- One of four legs on which a small toy quadcopter lands. It stays on when the toy drives on wheels.
- Datum: centre of a flat seat under the arm, 4.6 mm outward by 12.8 mm fore and aft.
- The seat has a pilot hole at its centre for a 1.7 x 6 mm tapping screw (head 3.2 mm), and two holes of 2.15 mm, 2.2 mm deep, 4 mm fore and aft of it.
- A camera hangs 16.7 mm below the seat and must stay off the ground.
- For driving, nothing may reach lower than 28 mm below the seat.
- When driving, a gear housing hangs alongside. It starts 14 mm outward, and its underside is 21.4 mm below the seat.
- The foot should land at least 15 mm outward, for a steady stand.
- Hard landing: 7 N upward on one foot.
- 200,000 a year.

The leg has to reach outward, yet a gear housing is in the way from 14 mm out. So two struts drop steeply to a knee 11.5 mm out and 23 mm down, and the foot then runs outward 1 to 3 mm under the housing. Its lowest point is 26 mm below the seat, which keeps the camera 9.3 mm off the ground.

I mould it in nylon, which gives in a hard landing and springs back. With 7 N at the toe, 19.4 mm from the struts' root, two struts of 2.8 x 2.6 mm see 136 N mm / 6.3 mm³ = 22 MPa, about half of what damp nylon stands.

The 6.2 mm gap between the struts lets a screwdriver reach the screw from straight below. Two 2 mm pegs stop the leg from turning on it. The head is 2.4 mm thick, which leaves 3.6 mm of screw in the arm.

The part in build123d (millimetres):

```python
"""Leg."""

import math
from build123d import *

DRAFT, FINE_DRAFT = 1, 0.6  # degrees
CLEAR_D = 1.9
PEG_D, PEG_L, PEG_PITCH = 2, 2, 8
LEG_KNEE, LEG_TOE, LEG_T, LEG_STRUT, LEG_W = (11.5, -23), (20, -25), 2.4, 2.8, 11.8
LEG_HEAD, LEG_HEAD_W = 2.4, 4.4
UP = (Align.CENTER, Align.CENTER, Align.MIN)


def slope(angle):
    return math.tan(math.radians(angle))


def peg(d, height, draft=DRAFT, mode=Mode.ADD):
    """A round boss or hole from z = 0, upward or downward, that narrows as it goes (widens, with a negative draft)."""
    rotation = (0 if height > 0 else 180, 0, 0)
    if not draft:
        return Cylinder(d / 2, abs(height), rotation=rotation, align=UP, mode=mode)
    return Cone(d / 2, d / 2 - abs(height) * slope(draft), abs(height), rotation=rotation, align=UP, mode=mode)


def block(length, width, height, radius=0, draft=DRAFT, mode=Mode.ADD):
    """A rectangular pad or pocket from z = 0, upward or downward, that narrows as it goes."""
    less = abs(height) * slope(draft)
    with BuildPart(mode=Mode.PRIVATE) as pad:
        for z, off in ((0, 0), (height, less)):
            with BuildSketch(Plane.XY.offset(z)):
                if radius:
                    RectangleRounded(length - 2 * off, width - 2 * off, radius - off)
                else:
                    Rectangle(length - 2 * off, width - 2 * off)
        loft(ruled=True)
    return add(pad.part, mode=mode)


def outline(points, plane=Plane.XY):
    """A flat face with straight edges through the points."""
    return plane * Face(Wire.make_polygon([(*p, 0) for p in points]))


(knee_y, knee_z), (toe_y, toe_z), half = LEG_KNEE, LEG_TOE, LEG_T / 2
edge = LEG_HEAD_W / 2
side_view = [(-edge, 0), (-edge, -LEG_HEAD), (-0.9, -LEG_HEAD), (knee_y - 0.7 * half, knee_z - 0.8 * half), (toe_y + 1, toe_z - half), (toe_y + 1, toe_z + 0.7 * half),
             (knee_y + 0.7 * half, knee_z + 0.8 * half), (edge, -LEG_HEAD - 0.3), (edge, 0)]
with BuildPart() as leg:
    with BuildSketch(Plane.YZ) as profile:
        add(outline(side_view))
        fillet(profile.vertices().sort_by_distance((knee_y - half, knee_z - half, 0))[0], 3)
    extrude(amount=LEG_W, both=True)
    with Locations((0, toe_y / 2 - 4)):
        block(LEG_W, toe_y + 9, toe_z - 3, 3.5, FINE_DRAFT, Mode.INTERSECT)
    with Locations((0, toe_y / 2 - 4, -LEG_HEAD)):
        block(LEG_W - 2 * LEG_STRUT, toe_y + 9 - 2 * LEG_T, toe_z - 3, 1.2, -FINE_DRAFT, Mode.SUBTRACT)  # leaves two struts and the loop of the foot
    with GridLocations(PEG_PITCH, 0, 2, 1):
        peg(PEG_D, PEG_L, 0)
    chamfer(leg.edges().group_by(Axis.Z)[-1], 0.3)
    peg(CLEAR_D, -LEG_HEAD, 0, Mode.SUBTRACT)

result = leg.part
```
